An electrical box on a fire-service vehicle must stay dry inside under spray from above and from the side. This part seals its lid.

- The box is open at the top. Its rim is the bare edge of 2 mm sheet and measures 350 × 330 mm outside.
- The lid's screws hold its flat underside 4 mm above the rim.
- Along the two 350 mm sides the lid has skirts, whose inner faces are only 0.3 mm outside the box.
- The lid is taken off for service. Its screws bring it back to within 0.5 mm of its place.
- There are only four screws, M5. They go in sideways, through the skirts into the box's walls, so they don't pull the lid down: it is pressed down by hand while they are put in.
- One piece is needed.

Hands can't squeeze solid rubber evenly along a rim of 1.36 m, and the screws don't help, so I choose soft closed-cell foam. It is 6 mm thick and the gap is 4, which squeezes it by a third and lets it follow an uneven edge. Open-cell foam would soak through at so light a squeeze.

The skirts leave no room outside the box, so the ring's outer size equals the box, 350 × 330 mm. All spare width goes inward. The band is 10 mm wide: the 2 mm rim presses into its outer edge, and the other 8 mm give the glue a broad hold on the lid.

It is one closed ring with rounded corners, so there is no joint to leak. The laser cuts it from sheet without a die, and it is glued to the lid so that it lifts off with it.

CAD program (FreeCAD, mm):

```python
"""Lid gasket."""

import FreeCAD as App
import Part
from FreeCAD import Vector

FOAM_T = 6
BOX_L = 350
BOX_W = 330


def oblong(length, width, thickness, radius):
    """A centred sheet with rounded corners."""
    box = Part.makeBox(length, width, thickness, Vector(-length / 2, -width / 2, 0))
    uprights = [e for e in box.Edges if e.BoundBox.ZLength > thickness / 2]
    return box.makeFillet(radius, uprights)


sheet = oblong(BOX_L, BOX_W, FOAM_T, 3)
opening = oblong(BOX_L - 20, BOX_W - 20, FOAM_T, 6)

result = sheet.cut(opening)
Part.show(result)
```
